A right-handed propeller for the ducted thrusters of an underwater vehicle. Sizes in mm from the propeller's plane, along the shaft.
- Duct: 125 across at its throat.
- Shaft: 8 across, with a 3 mm drive pin, 40 long, across it at -9.
- Neighbours: the motor's nose ends at -14 and a spinner starts at +12. Both are 42 across.
- Duty: about 110 N of thrust from 1.2 N m at 3,500 rpm, with peaks of 2 N m. It reverses all the time and must push as well astern as ahead.
- Sea water with sand in it.
- 120 a year. A left-handed version and a smaller pair are needed too, so tooling must stay cheap.

Four different propellers in small numbers rule out injection moulds. Investment casting in A356 needs only a wax tool for each; the bore is then reamed to 8 and the piece painted.

Three blades reach 122 across, 1.5 from the duct. Their pitch is 72, so at 3,500 rpm they advance 4.2 m/s. The sections are curved alike on both faces, which makes them work the same either way. Chord grows from about 28 at the hub to 42 at the tip, and thickness falls from about 3.4 to 2. Each blade carries 37 N about 22 outside the hub, which makes roughly 30 MPa at its root.

The hub is 42 across to match its neighbours and 24 long. It is hollowed from both ends to 3 mm walls round a 6 mm web, so the metal thickens toward the boss in the middle, which feeds the rest as it sets. A slot in its forward face drops over the pin.

CAD program (CadQuery, mm):

```python
"""Right level propeller."""

import math
import cadquery as cq

JOURNAL_R = 4
PIN_Z = -9
HUB_R = 21
HUB_HALF = 12
HUB_WALL = 3
HUB_WEB = 6
HUB_BOSS_R = 7.5
PROP_PITCH = 72
BLADE_EDGE = 1.1
TIP_GAP = 1.5
BLADE_ROOT_R, BLADE = 0.6, ((24, 3.6), (40, 2.8), (42, 2))  # chord and thickness at root, middle and tip
LEVEL_DUCT = (62.5, 69, -26, 30)


def sin(degrees):
    return math.sin(math.radians(degrees))


def cos(degrees):
    return math.cos(math.radians(degrees))


def polar(r, degrees, z=0):
    return cq.Vector(r * cos(degrees), r * sin(degrees), z)


def blade(throat, hand):
    """Lies along x, with even pitch. Its sections are biconvex foils, which work alike ahead and astern."""
    root, tip = HUB_R - HUB_WALL - 2, throat - TIP_GAP + 1
    sections = []
    for r, (chord, thick) in zip((root, (root + tip) / 2, tip), BLADE):
        angle = hand * math.degrees(math.atan2(PROP_PITCH, 2 * math.pi * r))
        edge, land, back = polar(chord / 2, angle), cq.Vector(0, BLADE_EDGE / 2, 0), polar(thick / 2, angle + 90)
        start, below = land - edge, edge - land
        foil = (
            cq.Workplane("YZ", origin=(r, 0, 0))
            .moveTo(start.x, start.y)
            .threePointArc(back, land + edge)
            .lineTo(below.x, below.y)
            .threePointArc(back * -1, (land + edge) * -1)
            .close()
        )
        sections.append(foil.val())
    return cq.Workplane(obj=cq.Solid.makeLoft(sections))


def propeller_casting(throat, hand):
    """An investment casting: three blades on a hub that is cored from both ends. Its sections grow toward the boss, which feeds them."""
    rim, web = HUB_R - HUB_WALL, HUB_WEB / 2
    section = cq.Plane(origin=(0, 0, 0), xDir=(cos(60), sin(60), 0), normal=(sin(60), -cos(60), 0))
    half = [(HUB_R, HUB_HALF), (rim, HUB_HALF), (rim, web), (HUB_BOSS_R, web), (HUB_BOSS_R, HUB_HALF), (0, HUB_HALF)]
    profile = (
        cq.Sketch()
        .polygon([*half, *((r, -z) for r, z in reversed(half)), half[0]])
        .vertices(cq.selectors.BoxSelector((1, -web - 1, -1), (rim + 1, web + 1, 1)))
        .fillet(1.5)
    )
    part = cq.Workplane(section).placeSketch(profile).revolve(360, (0, 0, 0), (0, 1, 0))

    sweep = (
        cq.Workplane("XY", origin=(0, 0, -HUB_HALF))
        .circle(throat - TIP_GAP)
        .circle(HUB_R - 1)
        .extrude(2 * HUB_HALF)
        .rotate((0, 0, 0), (0, 0, 1), 60)
    )
    one = blade(throat, hand).intersect(sweep)
    for angle in (0, 120, 240):
        part = part.union(one.rotate((0, 0, 0), (0, 0, 1), angle))

    barrel = max(part.faces("%CYLINDER").vals(), key=lambda f: f.Area())
    part = part.newObject([e for root in barrel.innerWires() for e in root.Edges()]).fillet(BLADE_ROOT_R)

    # seat of the drive pin
    seat = (
        cq.Workplane("YZ")
        .moveTo(-1.6, PIN_Z - 0.1)
        .threePointArc((0, PIN_Z + 1.5), (1.6, PIN_Z - 0.1))
        .lineTo(1.7, -HUB_HALF)
        .lineTo(-1.7, -HUB_HALF)
        .close()
        .extrude(HUB_R + 1, both=True)
    )
    return part.cut(seat)


throat = LEVEL_DUCT[0]
hand = 1

result = (
    propeller_casting(throat, hand)
    .copyWorkplane(cq.Workplane("YX", origin=(0, 0, -HUB_HALF)))
    .pushPoints([(0, 0)])
    .cskHole(2 * JOURNAL_R, 2 * JOURNAL_R + 1, 90)
)
```
